- Frames and holds a small indicator lens in the front edge of a formed plastic cover.
- Hole in the cover: 6.1 mm, square to the surface. The wall is about 3.3 mm thick and curves outside with a 20 mm radius in one direction.
- Lens: a clear rod 3 mm in diameter and 6 mm long with a domed tip. The tip should end level with the bezel's front, and the lens should be visible from the side.
- The lamp itself stands behind, on another part; nothing here is wired.
- No load beyond a wiping cloth. Solvent splashes are possible.
- 300 a year.

A bezel this small is quickest turned from 6061-T6 bar. Anodising suits the visible face and resists the splashes.

The 6 mm body drops into the 6.1 mm hole with room for adhesive, and its 3.4 mm length matches the wall. A rim 8 mm across and 1 mm thick hides the hole's edge. I keep the rim narrow because it is flat and the cover is curved: at the rim's edge the surface falls away by only 4² / 40 = 0.4 mm, which adhesive fills.

The 3.1 mm bore holds the lens straight over 3.2 mm. In front it opens at 45° to 5.5 mm, so the domed tip can be seen from the side.

The part in build123d (millimetres):

```python
"""Lamp bezel."""

from build123d import *

BEZEL_D = 8
BEZEL_RIM = 1
BEZEL_BODY = 6
BEZEL_L = 3.4
BEZEL_OUTSIDE = [(BEZEL_BODY / 2 - 0.3, -BEZEL_L), (BEZEL_BODY / 2, 0.3 - BEZEL_L), (BEZEL_BODY / 2, 0), (BEZEL_D / 2, 0), (BEZEL_D / 2, BEZEL_RIM - 0.4), (BEZEL_D / 2 - 0.4, BEZEL_RIM)]
BEZEL_BORE, BEZEL_MOUTH = 3.1, 5.5
outline = BEZEL_OUTSIDE + [(BEZEL_MOUTH / 2, BEZEL_RIM), (BEZEL_BORE / 2, BEZEL_RIM - (BEZEL_MOUTH - BEZEL_BORE) / 2), (BEZEL_BORE / 2, -BEZEL_L)]

with BuildPart() as piece:
    with BuildSketch(Plane.XZ):
        Polygon(*outline, align=None)
    revolve(axis=Axis.Z)

result = piece.part
```
